- Carries a small petrol engine and its generator as one set on rubber mounts.
- Datum: front face of the housing described below, on the centreline, at the level of the mounts' tops. Sizes run rearward and up.
- Mounts: four M6 studs, 58 to each side, at 30 and 153.
- Common shaft axis 46 to 48 up. The housing's front face has a 24 mm bore and four screw holes on a circle of 40; the generator's M4 threads begin 3 behind it.
- A stiff housing, 84 across and 98 long, joins generator and engine and keeps them in line. Cooling air enters through windows all round it.
- Engine feet: M4 threads 24 to each side, at 140 and 176, 44 below the shaft axis.
- Throttle servo: body 40.4 × 20, four ear holes at 49.5 × 10, shaft 60 to the right of the centreline, at 220.
- Room: 110 to each side; a frame at 278.
- The set weighs 3.2 kg and lands at 8.4 g.
- 60 a year.

Both machines need a face: one flat under the engine, one upright at the generator. One sheet with a single bend gives both. The housing keeps the shafts in line, so the bend's angle needs no special accuracy.

I cut it by laser from 3 mm 5052-H32, which bends well at an inner radius of 3. At 8.4 g the set presses with 264 N. Half of that, 34 mm from feet to mounts, bends about 100 mm of plate: 132 × 34 / 150 = 30 MPa, far below yield.

The base is 144 wide. The upright is 84 wide and 81 high, with a 24 mm hole and four for the M4 screws.

Only 2 mm separates the housing from the base. A window of 64 × 76 under it lets air reach the lower openings. At the rear a tongue carries the servo in its own cut-out, with a notch for the lead.

The bend's inner radius of 3 is more than the 2 mm under the housing. In an unbroken bend the housing's square front edge would cut √(3² + 1²) − 3 = 0.16 into the metal, and the housing wouldn't seat flat on the upright. It dips below the top of the bend only within √(42² − 41²) = 9.1 of the centreline, so a slot 24 wide through the bend frees it there. The slot is cut by the same laser before bending, and its rounded ends lie 4 past the bend.

That leaves 60 of the bend's 84, with a section modulus of 60 × 3² / 6 = 90 mm³. Even if the bend alone held 132 N at the housing's middle, 49 behind the upright, it would bear 132 × 49 / 90 = 72 MPa, less than half of its yield.

The model, in FreeCAD:

```python
"""Engine bed. x runs to the left, y rearward and z up from the mounts' tops; the housing's front face lies at y = 932."""

import math
import FreeCAD as App
import Part
from FreeCAD import Vector

CLEAR = {2.5: 2.9, 3: 3.4, 4: 4.5, 5: 5.5, 6: 6.6}  # clearance holes
THIN = 4
ENGINE_Z = 374
MOTOR_PCD = 40
CRANK_Z = 440
ENGINE_Y = 1056
ISOLATOR, ISOLATORS = (20, 15, 6, 18), [(x, y) for x in (-58, 58) for y in (962, 1085)]
BED_Y, BED_W, BED_END, BED_T, BED_BEND, BED_UP = 932, 144, 1170, 3, 3, (84, 34)
BED_SLOT = (24, 4, 3)  # through the bend, under the housing's front edge: width, reach past the bend, and corner radius
GENERATOR_PILOT = 24
BED_Z = ENGINE_Z + THIN + ISOLATOR[1]
ENGINE_FEET = [(x, y) for x in (-24, 24) for y in (16, 52)]
THROTTLE_X = -60
THROTTLE_Y = 1152
SERVO = (40.4, 20, 26.7)
SERVO_AXIS = 10.1
SERVO_LEAD = (2, 5)
SERVO_EARS = [(x, y) for x in (-34.85, 14.65) for y in (-5, 5)]


def circle(r, count=4, start=45):
    return [(r * math.cos(a), r * math.sin(a)) for a in (math.radians(start + 360 * k / count) for k in range(count))]


def holes(d, places):
    return [Part.makeCylinder(d / 2, BED_T, Vector(x, y, 0)) for x, y in places]


def upright_edges(shape):
    return [e for e in shape.Edges if e.BoundBox.ZLength > BED_T / 2]


def patch(xs, ys, r=0):
    """A piece of sheet, BED_T thick, with its corners rounded to r."""
    box = Part.makeBox(xs[1] - xs[0], ys[1] - ys[0], BED_T, Vector(xs[0], ys[0], 0))
    return box.makeFillet(r, upright_edges(box)) if r else box


def windows(w, h, places, r=0):
    return [patch((x - w / 2, x + w / 2), (y - h / 2, y + h / 2), r) for x, y in places]


def servo_window(origin, k):
    """For a standard servo whose X axis points along k times the sheet's."""
    place = lambda x, y=0: (origin[0] + k * x, origin[1] + y)
    return (
        windows(SERVO[0] + 0.5, SERVO[1] + 0.5, [place(SERVO_AXIS - SERVO[0] / 2)])
        + windows(2 * SERVO_LEAD[0], SERVO_LEAD[1], [place(SERVO_AXIS + 0.25)])
        + holes(CLEAR[3], [place(*ear) for ear in SERVO_EARS])
    )


def bed_base():
    """The bed's flat part as (x, y), from the start of its bend."""
    base = patch((-BED_W / 2, BED_W / 2), (BED_Y + BED_BEND + 12, ENGINE_Y + 68), 8)
    base = base.fuse(patch((-BED_UP[0] / 2, BED_UP[0] / 2), (BED_Y + BED_BEND, BED_Y + 20)))
    base = base.fuse(patch((THROTTLE_X - 23, THROTTLE_X + 43), (ENGINE_Y + 40, BED_END), 8)).removeSplitter()
    cuts = [patch((-BED_SLOT[0] / 2, BED_SLOT[0] / 2), (BED_Y - BED_SLOT[1], BED_Y + BED_BEND + BED_SLOT[1]), BED_SLOT[2])]
    cuts += windows(64, 76, [(0, 1005)], 14)
    cuts += holes(CLEAR[6], ISOLATORS)
    cuts += holes(CLEAR[4], [(x, ENGINE_Y + y) for x, y in ENGINE_FEET])
    cuts += servo_window((THROTTLE_X, THROTTLE_Y), -1)
    return base.cut(cuts)


def bed_upright():
    """Its upright as (x, z), from the end of the bend."""
    crank = CRANK_Z - BED_Z
    upright = patch((-BED_UP[0] / 2, BED_UP[0] / 2), (BED_T + BED_BEND, crank + BED_UP[1]))
    upright = upright.makeFillet(20, [e for e in upright_edges(upright) if e.CenterOfMass.y > crank])
    cuts = [patch((-BED_SLOT[0] / 2, BED_SLOT[0] / 2), (0, BED_T + BED_BEND + BED_SLOT[1]), BED_SLOT[2])]
    cuts += holes(GENERATOR_PILOT, [(0, crank)])
    cuts += holes(CLEAR[4], [(x, crank + z) for x, z in circle(MOTOR_PCD / 2)])
    upright = upright.cut(cuts)
    stand = App.Placement(Vector(0, BED_Y, 0), App.Rotation(Vector(1, 0, 0), 90))
    return upright.transformed(stand.toMatrix())


centre = (BED_Y + BED_BEND, BED_T + BED_BEND)


def bend_point(r, angle):
    a = math.radians(angle)
    return Vector(-BED_UP[0] / 2, centre[0] + r * math.cos(a), centre[1] + r * math.sin(a))


outer, inner = BED_BEND + BED_T, BED_BEND
profile = Part.Wire([
    Part.Arc(bend_point(outer, 180), bend_point(outer, 225), bend_point(outer, 270)).toShape(),
    Part.LineSegment(bend_point(outer, 270), bend_point(inner, 270)).toShape(),
    Part.Arc(bend_point(inner, 270), bend_point(inner, 225), bend_point(inner, 180)).toShape(),
    Part.LineSegment(bend_point(inner, 180), bend_point(outer, 180)).toShape(),
])
bend = Part.Face(profile).extrude(Vector(BED_UP[0], 0, 0))

bed = bed_base().fuse(bend).fuse(bed_upright())
# the slot's middle, through the bend itself
bed = bed.cut(Part.makeBox(BED_SLOT[0], 20, 20, Vector(-BED_SLOT[0] / 2, centre[0] - 20, centre[1] - 20)))

result = bed.removeSplitter()
Part.show(result)
```
